We need the foot of a stem that carries a C-arm's roller holder. It joins the stem to a cast aluminium arm.

Take the centre of the joint as datum, x across and y along. The arm offers a machined pad, 250 mm in x and 236 mm in y, with six M12 threads at x ±108 and y 0 and ±92. A cable duct of 100 mm opens at the centre and must stay open into the stem.

The stem is a steel hollow section, 180 × 120 × 8 mm, its 180 mm side along x. It leaves 60° off square, leaning along y, so its sawn end measures 180 × 240 mm. It is centred on the duct.

The stem brings up to 3,300 N m in bending. Clean indoor room, visible part. One per machine, 30 a year.

A slanted box has to end on a flat pad, with room left for a key on each screw. S235 suits the steel stem, which is welded on. The plate is cut by laser, drilled in a jig and tumbled. It is powder-coated only after the stem is welded on, with masks under the screw heads and on the 250 × 236 mm that meets the pad, so that the screws clamp bare metal and the overhanging ends are still coated.

Its size follows the stem's slanted end. In y, 264 mm leaves 12 mm for the weld beyond the 240 mm footprint, so the plate overhangs the pad by 14 mm at each end. In x, 250 mm matches the pad. The screws at ±108 mm stand 18 mm from the stem's wall, so an 18 mm head clears it by 9 mm.

The plate is 20 mm thick. If the moment acts along y, the outer screws share 3,300 / 0.184 / 2 = 9 kN each, which an M12 holds easily. The 100 mm hole continues the duct, and the corners have a 20 mm radius.

The part in build123d (millimetres):

```python
"""Holder back plate."""

import itertools
import math
from build123d import *

PLATE = 20  # thickness
CLEAR = {3: 3.4, 4: 4.5, 5: 5.5, 6: 6.6, 8: 9, 10: 11, 12: 13.5, 16: 17.5}
ARM_DUCT = 100
ARM_PAD_HALF, ARM_PAD_SCREWS = (125, 118), (108, 92)
BACK_PLATE_HALF = 132
WAYS = {"+x": (0, 90, 0), "-x": (0, -90, 0), "+y": (-90, 0, 0), "-y": (90, 0, 0), "+z": (0, 0, 0), "-z": (180, 0, 0)}
BELOW = (Align.CENTER, Align.CENTER, Align.MAX)


def both(value, middle=0):
    return (middle - value, middle + value)


def spots(way, xs, ys, zs):
    """Spots that face one way, at every crossing of the given coordinates."""
    lists = [v if isinstance(v, (tuple, list)) else [v] for v in (xs, ys, zs)]
    return [Location(point, WAYS[way]) for point in itertools.product(*lists)]


def row(count, pitch, middle=0):
    return [middle + (k - (count - 1) / 2) * pitch for k in range(count)]


def outline(points, plane=Plane.XY):
    """A face from corners (x, y) or (x, y, radius)."""
    corners, ends = [Vector(p[0], p[1]) for p in points], []
    for k, corner in enumerate(corners):
        r = points[k][2] if len(points[k]) > 2 else 0
        back, on = (corners[k - 1] - corner).normalized(), (corners[(k + 1) % len(corners)] - corner).normalized()
        half = math.radians(back.get_angle(on)) / 2
        run = r / math.tan(half)
        ends.append((corner + back * run, corner + (back + on).normalized() * (r / math.sin(half) - r) if r else None, corner + on * run))
    edges = []
    for (start, middle, end), following in zip(ends, ends[1:] + ends[:1]):
        if middle is not None:
            edges.append(Edge.make_three_point_arc(start, middle, end))
        edges.append(Edge.make_line(end, following[0]))
    face = Face(Wire(edges))
    return plane * (face if face.normal_at().Z > 0 else -face)


def oblong(xs, ys, r=0):
    return [(xs[0], ys[0], r), (xs[1], ys[0], r), (xs[1], ys[1], r), (xs[0], ys[1], r)]


def slab(points, plane, thickness, mode=Mode.ADD):
    """Extrudes an outline from a plane, along its normal."""
    extrude(outline(points, plane), amount=abs(thickness), dir=plane.z_dir * math.copysign(1, thickness), mode=mode)


def drill(places, d, deep):
    with Locations(*places):
        Cylinder(d / 2, deep, align=BELOW, mode=Mode.SUBTRACT)


def clear(places, size, deep):
    drill(places, CLEAR[size], deep)


BACK_PLATE_SCREWS = spots("+z", both(ARM_PAD_SCREWS[0]), row(3, ARM_PAD_SCREWS[1]), 0)

with BuildPart() as plate:
    slab(oblong(both(ARM_PAD_HALF[0]), both(BACK_PLATE_HALF), 20), Plane.XY, -PLATE)
    drill([Pos()], ARM_DUCT, PLATE)
    clear(BACK_PLATE_SCREWS, 12, PLATE)

result = plate.part
```
